Two toothed belts run on the outside of a welding robot's wrist, close to the arc, and need a cover against spatter, dust and fingers. The datum is the bend axis where it meets the wrist's flat face. The face is round there, 100 mm across, and runs back about 96 mm wide to an end 160 mm behind.

M3 threads lie 129 and 36 mm behind the axis, each 44 mm above and below it, and one lies 45.5 mm ahead. Two motor pulleys, 26 mm across their flanges, turn 129 mm behind the axis and 20.5 mm above and below it; each can shift 1 mm fore and aft. Shaft ends stand 24 mm off the face. Round the axis is a ring of sunk screws, 75 mm across. The wrist works in tight fixtures, so stay within 40 mm of the face. Make 1,500 a year.

Spatter decides the material: PC-ABS of grade V0 does not go on burning. It is also light at the end of the arm. At 1,500 a year, injection moulding gives the double-curved shape in one piece.

A 2.5 mm flange follows the wrist's outline and takes the five M3 screws. From it rises a hood with the same 2.5 mm wall. The hood's tail wraps the two motor pulleys and clears their flanges by more than 2 mm, wherever the belts are tensioned. Its round end is 84 mm across outside and 79 inside, so it spans the ring of sunk screws.

The hood is 34 mm high, 35 at the round end, which is inside the 40 mm limit and leaves more than 6 mm over the shaft ends. Walls have at least 1.2° of draft to leave the mould. The outer edges are rounded by 9 and 7 mm, so the wrist slides off a fixture rather than catching on it.

CAD program (build123d, mm):

```python
"""Belt cover."""

import math
from build123d import *

DRAFT = 1.2  # of cast and moulded walls
CLEAR = {3: 3.4, 4: 4.5, 5: 5.5, 6: 6.6, 8: 9, 10: 11, 12: 13.5}
TIP_R = 50
BELT_FACE = -86
COVER_FACE = -120
BELT_COVER_SCREWS = [(-129, 44), (-129, -44), (-36, 44), (-36, -44), (45.5, 0)]


def polar(r, angle, z=0):
    return Vector(r * math.cos(math.radians(angle)), r * math.sin(math.radians(angle)), z)


def hull(circles, grow=0):
    """The face inside a band round circles (x, y, radius), taken anticlockwise."""
    rings = [(Vector(x, y), r + grow) for x, y, r in circles]
    pairs = list(zip(rings, rings[1:] + rings[:1]))
    out = [math.degrees(math.atan2((b - a).Y, (b - a).X) - math.acos((r - s) / (b - a).length)) for (a, r), (b, s) in pairs]
    edges = []
    for k, ((a, r), (b, s)) in enumerate(pairs):
        middle = out[k - 1] + (out[k] - out[k - 1]) % 360 / 2
        edges += [Edge.make_three_point_arc(*(a + polar(r, t) for t in (out[k - 1], middle, out[k]))),
                  Edge.make_line(a + polar(r, out[k]), b + polar(s, out[k]))]
    return Face(Wire(edges))


def outline(points):
    """The face inside corners (x, y) or (x, y, radius)."""
    corners = []
    for before, p, after in zip(points[-1:] + points[:-1], points, points[1:] + points[:1]):
        here, r = Vector(p[:2]), p[2] if len(p) > 2 else 0
        u, v = (Vector(before[:2]) - here).normalized(), (Vector(after[:2]) - here).normalized()
        half = math.radians(u.get_angle(v)) / 2
        corners.append([here + u * (r / math.tan(half)), here + (u + v).normalized() * (r / math.sin(half) - r),
                        here + v * (r / math.tan(half))] if r else [here])
    edges = []
    for a, b in zip(corners, corners[1:] + corners[:1]):
        edges += [Edge.make_three_point_arc(*a)] if len(a) == 3 else []
        edges.append(Edge.make_line(a[-1], b[0]))
    return Face(Wire(edges))


def slab(circles, plane, start, end, edge=(0, 0), grow=0, draft=DRAFT):
    """A cast body on a hull: widest at the plane, drafted to both ends, whose edges are rounded."""
    levels = [start, 0, end] if start < 0 < end else [start, end]
    wires = [plane.offset(h) * hull(circles, grow - abs(h) * math.tan(math.radians(draft))).outer_wire() for h in levels]
    solid = Solid.make_loft(wires, ruled=True)
    for h, r in zip((start, end), edge):
        if r:
            solid = solid.fillet(r, [e for e in solid.edges() if abs(plane.to_local_coords(e.center()).Z - h) < 1e-4])
    return solid


def spun(points, plane=Plane.XY):
    """A round body from corners (radius, z) or (radius, z, fillet)."""
    return plane * Solid.revolve(Plane.XZ * outline(points), 360, Axis.Z)


def boss(d, plane, height, edge=2):
    """A drafted round boss that rises from the plane."""
    return spun([(0, 0), (d / 2 + height * math.tan(math.radians(DRAFT)), 0), (d / 2, height, edge), (0, height)], plane)


def fused(*solids):
    with BuildPart() as part:
        for solid in solids:
            add(solid)
    return part.part


CHEEK_OUTLINE = [(-139, -27, 22), (0, 0, TIP_R - 1.5), (-139, 27, 22)]
COVER_WALL = 2.5


def moulded_cover(flange, dome, screws, m):
    with BuildPart() as part:
        add(flange)
        add(dome(0))
        add(dome(COVER_WALL), mode=Mode.SUBTRACT)
        with Locations(*screws):
            Hole(CLEAR[m] / 2, COVER_WALL + 0.1)
    return part.part


def belt_cover_dome(wall):  # it clears the motors' pulleys by more than 2 mm with the belts taken up
    high = BELT_FACE - COVER_FACE - wall
    return fused(slab([(-130, -17, 22), (-20, -13, 26), (-20, 13, 26), (-130, 17, 22)], Plane.XY, 0, high, (0, 9 - wall), grow=-wall),
                 spun([(0, 0), (42 - wall, 0), (41.2 - wall, high + 1, 7 - wall), (0, high + 1)]))


flange = fused(slab(CHEEK_OUTLINE, Plane.XY, 0, COVER_WALL, grow=-1), boss(2 * TIP_R - 0.2, Plane.XY, COVER_WALL, 0))

result = moulded_cover(flange, belt_cover_dome, BELT_COVER_SCREWS, 3)
```
